A probe card's round cable, 8.5 to 9 mm thick, is clamped at the back of a bench station so that a 50 N tug does not move the card; this part is the clamp's removable outer half. Measured from the centre of the joint face, the fixed half is 25.4 mm wide and 12 mm long along the cable, has a half-round groove of 4 mm radius along its middle, and lets through two M4 screws, 7.1 mm to either side, whose ends stand 7.2 mm out of the joint face. In the worst case the cable is pulled straight out against this part, which then takes the full 50 N; the bench is indoors at 18 to 28 °C, and 100 pieces are needed a year.

To grip the cable the closed clamp has to be smaller than it. This half repeats the 4 mm groove radius, so the two close to an 8 mm hole and squeeze the cable by 0.5 to 1 mm. The joint faces meet, so the grooves set the squeeze and not the operator's hand. The groove's lips are chamfered to a 9 mm mouth, which leads in the thickest cable.

The screws arrive from the other side, so the two holes are threaded M4 and no nuts are needed. A thickness of 8 mm uses all 7.2 mm of screw and keeps the ends inside.

Behind the groove, which has a 0.5 mm vee along its bottom, at least 3.5 mm remains. A 50 N pull at the middle of the 14.2 mm screw spacing gives (50 × 14.2 / 4) / (12 × 3.5² / 6) = 7 MPa, small for 6061-T6; the squeeze adds to it. Grip along the cable depends on its jacket and has to be tested.

It is milled from bar, with 1 mm corner radii, and anodised black.

CAD program (CadQuery, mm):

```python
"""Cable cap. The origin is the centre of its outer face; the joint face is on top, at z = 8."""

import cadquery as cq

EDGE = 0.3
CHAMFER = 0.5
CLAMP_PITCH = 14.2
CLAMP_W, CLAMP_H, CLAMP_R = 25.4, 12, 1
CAP_T = 8
CABLE_D = 8
thickness = CAP_T
hole = 4

groove = cq.Workplane("XZ", origin=(0, 0, thickness))
cable = groove.circle(CABLE_D / 2).extrude(CLAMP_H, both=True)
relief = groove.polygon(4, CABLE_D + 2 * CHAMFER).extrude(CLAMP_H, both=True)

jaw = (
    cq.Workplane("XY")
    .box(CLAMP_W, CLAMP_H, thickness, centered=(True, True, False))
    .edges("|Z")
    .fillet(CLAMP_R)
    .faces(">Z")
    .edges()
    .chamfer(EDGE)
    .cut(cable)
    .cut(relief)
    .copyWorkplane(cq.Workplane("XY", origin=(0, 0, thickness)))
    .rarray(CLAMP_PITCH, 1, 2, 1)
    .hole(hole)
)

result = jaw
```
